We need the piece that holds the front edges of a submersible's three fairing shells. Take the bow's axis as datum, y across and z up.

Twelve 15 mm pillars end in one plane behind it, tapped M10, at y = 358 cos 30k°, z = 302 sin 30k°. The cast bow ring bears on its front and its bolts pass through to the pillars. Inside runs a sheet liner, an oval of four arcs, 323 x 267 mm in half axes outside; its end arcs have 234.8 mm radius, its side arcs 371.6 mm. The shells' inner surface at their front edge is an ellipse of 370.2 x 312.0 mm half axes, centred 0.3 mm below the axis. The piece's back must carry 6061 blocks for the shells' screws.

Someone leaning on the bow can apply 1.25 kN before the vehicle tips. Sea water all round. Six a year.

A flat ring does this, because the pillar ends and the bow ring already give two parallel faces to clamp it. I cut it by laser from 6 mm 6061 plate, which welds to blocks of the same alloy.

The outer edge is an ellipse 0.3 mm inside the shells, 369.9 x 311.6 mm in half axes, so the shells slide over it and still lie close. The program allows 0.5 mm, but the 2.5 mm skin slopes about 20° there and takes up 2.7 mm measured across. The opening follows the liner's four arcs with 0.4 mm of play, so the ring slides on after the liner is in place.

The twelve holes are 11 mm for M10 and are cut with the outline. Their play takes up the little that welding on the blocks shifts them. The tightest place is the top hole, with 3.9 mm of metal outside it. That is enough here: the bolts clamp the plate face to face, and the 1.25 kN goes from the bow ring through twelve clamped joints into the pillars.

The model, in build123d:

```python
"""Bow rim. Slides over the liner; the ring bolts clamp it on the pillars, and the three shells are screwed to the blocks on its back.
Here x runs across, y up and z forward from the rim's back; the origin lies on the bow's axis."""

from bisect import bisect
from math import atan2, cos, hypot, pi, sin
from types import SimpleNamespace as Sizes
from build123d import *

CLEAR = {2.5: 2.9, 3: 3.4, 4: 4.5, 5: 5.5, 6: 6.6, 8: 9, 10: 11, 12: 13.5, 20: 22}
HULL = [(-1490, 25, 22, 799), (-1380, 72, 62, 801), (-1170, 194, 168, 802), (-1080, 226, 195, 800), (-700, 366, 315, 789),
        (-300, 481, 413, 777), (0, 553, 478, 767), (200, 586, 507, 762), (450, 609, 528, 756), (700, 591, 512, 749),
        (1000, 525, 455, 739), (1250, 440, 379, 731), (1450, 365, 307, 724)]
SKIN = 2.5
SHELL_FORE = 1429
BOW = Sizes(z=725, a=358, b=302, bolts=12, back=1420, floor=1432, face=1502, outer=30, rebate=23, bore=-38,
            outer_round=17, inner_round=27, liner=3, pillar=15)
RIM = Sizes(t=6, gap=0.5, play=0.4)  # between the pillars and the bow ring; the shells' fore ends are screwed to it


def hull_row(x):
    """Half width, half height and centre height at x, on fair curves through the rows."""
    k = min(max(bisect([r[0] for r in HULL], x) - 1, 0), len(HULL) - 2)
    h = HULL[k + 1][0] - HULL[k][0]
    t, out = (x - HULL[k][0]) / h, []
    for i in (1, 2, 3):
        rate = [(b[i] - a[i]) / (b[0] - a[0]) for a, b in zip(HULL, HULL[1:])]
        slope = [rate[0], *(2 * p * q / (p + q) if p * q > 0 else 0 for p, q in zip(rate, rate[1:])), rate[-1]]
        out.append((1 - t) ** 2 * ((1 + 2 * t) * HULL[k][i] + t * h * slope[k]) + t * t * ((3 - 2 * t) * HULL[k + 1][i] + (t - 1) * h * slope[k + 1]))
    return out


def oval(offset):
    """Four tangent arcs about the bow's centre, long axis along x."""
    end, side, corner = oval_arcs()
    r_end, r_side = BOW.a - end + offset, BOW.b + side + offset
    x, y = end + r_end * cos(corner), r_end * sin(corner)
    return Wire([Edge.make_three_point_arc(*points) for s in (1, -1) for points in (
        [(s * x, -s * y), (s * (end + r_end), 0), (s * x, s * y)], [(s * x, s * y), (0, s * (r_side - side)), (-s * x, s * y)])])


def oval_arcs():
    """How far the centres of the end arcs and of the side arcs lie from the middle, and the angle at which the arcs meet."""
    share = (BOW.a - BOW.b) * (BOW.a + BOW.b + hypot(BOW.a, BOW.b)) / 2
    return share / BOW.a, share / BOW.b, atan2(BOW.a, BOW.b)


BOW_BOLTS = [(BOW.a * cos(2 * pi * k / BOW.bolts), BOW.b * sin(2 * pi * k / BOW.bolts)) for k in range(BOW.bolts)]


def cut_circles(d, places):
    for place in places:
        add(Face(Wire.make_circle(d / 2, Plane((*place, 0)))), mode=Mode.SUBTRACT)


a, b, z = hull_row(SHELL_FORE)
with BuildPart() as p:
    with BuildSketch():
        with Locations((0, z - BOW.z)):
            Ellipse(a - SKIN - RIM.gap, b - SKIN - RIM.gap)
        add(Face(oval(BOW.bore + BOW.liner + RIM.play)), mode=Mode.SUBTRACT)
        cut_circles(CLEAR[10], BOW_BOLTS)
    extrude(amount=RIM.t)

result = p.part
```
